The switch positions of a motor feeder unit are marked on a plate that lies in the front casting, beside the handle, and is read through the door's window.

Positions in mm from the unit's left edge (x) and underside (z).
- Recess in the casting: x −1.7 to 53.7, z 18.8 to 203.7, 1.5 deep. The plate must stay below its rim, since the door closes just in front.
- The handle swings through a slot in the casting, x 3.8–10.6, z 35.1–168.9, and must not rub on the plate. Nor must a padlock hasp, x 4.05–6.55, that swings out through the same slot.
- A slotted screw with a 14 diameter head, at x 37, z 51, stands out of the recess and must turn freely.
- Five countersunk heads, 9 across and 0.1 below the recess floor, are to be covered: x 14 and 28.4 at z 24.5; x 28.4 at z 34.5; x 20 and 44 at z 185.
- Hands and cleaning cloths touch it. 3,000 a year.

I chose 0.5 mm aluminium 5052, laser-cut. The sheet lies flat over the five screw heads, and it needs no tool at 3,000 a year. It is glued down, so no fastener interrupts the face.

At 0.5 mm thick it lies 1 mm below the casting's rim, which shields its edges from hands and from the door.

The outline is 54.8 × 184.3 mm. This leaves about 0.3 mm all round in the recess, enough to drop it in without trimming.

The handle's opening is 7.8 × 134.8 mm, nearly 0.5 mm larger than the casting's slot on each side. The plate can lie 0.3 mm off centre in its recess, so the casting's edge always stands further in. An opening of 7 × 134 mm would be less than 0.1 mm larger on each side, and the plate's thin edge could then stand 0.2 mm into the slot, almost against the hasp. A 15.5 mm hole leaves 0.75 mm round the slotted screw's head, which covers 0.45 mm of play across the corner and 0.15 mm of the screw's own. A 14.5 mm hole would leave only 0.25 mm, and the plate could be glued hard against the head and bind it. There are no other openings, and so the mounting screws stay hidden.

ON, TRIPPED and OFF are marked at z 148, 105 and 67, where the lever crosses the plate. At RESET it crosses at z 54, but the slotted screw's hole lies there, so RESET stands just below OFF, at z 61.5, with an arrow down. All stand at x 32–50, clear of the knob. ON and OFF are 5 mm high, TRIPPED and RESET 3 mm, in narrow capitals, so that TRIPPED takes some 15 mm of that width. The sheet is anodised, and the marks are printed into that layer and sealed, so that hands and cloths don't wear them off. The print has no depth, so the model gives it as a note only.

CAD program (build123d, mm):

```python
"""Legend plate."""

from build123d import *

def minus(p, q):
    return (p[0] - q[0], p[1] - q[1], *p[2:])


LEGEND_T = 0.5
DEFEAT_HEAD = (14, 4)
FACE = (-4, 56, 16.5, 206)                              # x, x, z, z
FACE_FRONT = -9
FACE_RIM = 2.2
FACE_SLOT = (3.7, 10.7, 35, 169)
HOOK_AT = (37, 51)


def outline(*points, origin=(0, 0)):
    """A polygon; a third number rounds that corner."""
    points = [minus(p, origin) for p in points]
    if sum(p[0] * q[1] - p[1] * q[0] for p, q in zip(points, points[1:] + points[:1])) < 0:
        points.reverse()
    with BuildSketch() as s:
        Polygon(*[p[:2] for p in points], align=None)
        for p in points:
            if len(p) > 2:
                fillet(s.vertices().sort_by_distance((p[0], p[1], 0))[0], p[2])
    return s.sketch


def rect(u0, u1, v0, v1, r=0):
    return outline(*[(u, v, r) if r else (u, v) for u, v in ((u0, v0), (u1, v0), (u1, v1), (u0, v1))])


def grown(box, by):
    u0, u1, v0, v1 = box
    return u0 - by, u1 + by, v0 - by, v1 + by


def discs(d, *centres):
    with BuildSketch() as s:
        with Locations(*(centres or [(0, 0)])):
            Circle(d / 2)
    return s.sketch


def across(axis, at):
    """Sketches across x are in (y, z), across y in (x, z), across z in (x, y)."""
    return {"x": Plane.YZ.offset(at), "y": Plane.XZ.offset(-at), "z": Plane.XY.offset(at)}[axis]


def slab(axis, a, b, sketch, mode=Mode.ADD):
    """Extrudes a sketch from a to b along an axis."""
    extrude(across(axis, min(a, b)) * sketch, abs(b - a), dir=tuple(int(axis == k) for k in "xyz"), mode=mode)


x0, x1, z0, z1 = FACE
e = FACE_RIM + 0.4
# Both openings stand back by more than the plate's play in its recess.
# Printed into the anodised front, so not drawn: ON and OFF, 5 high, at z 148 and 67;
# TRIPPED and RESET (with an arrow down), 3 high, at z 105 and 61.5; all within x 32 to 50.
with BuildPart() as p:
    slab("y", FACE_FRONT - LEGEND_T, FACE_FRONT, rect(x0 + e, x1 - e, z0 + e, z1 - e, 0.5) - rect(*grown(FACE_SLOT, 0.4)) - discs(DEFEAT_HEAD[0] + 1.5, HOOK_AT))

result = p.part
```
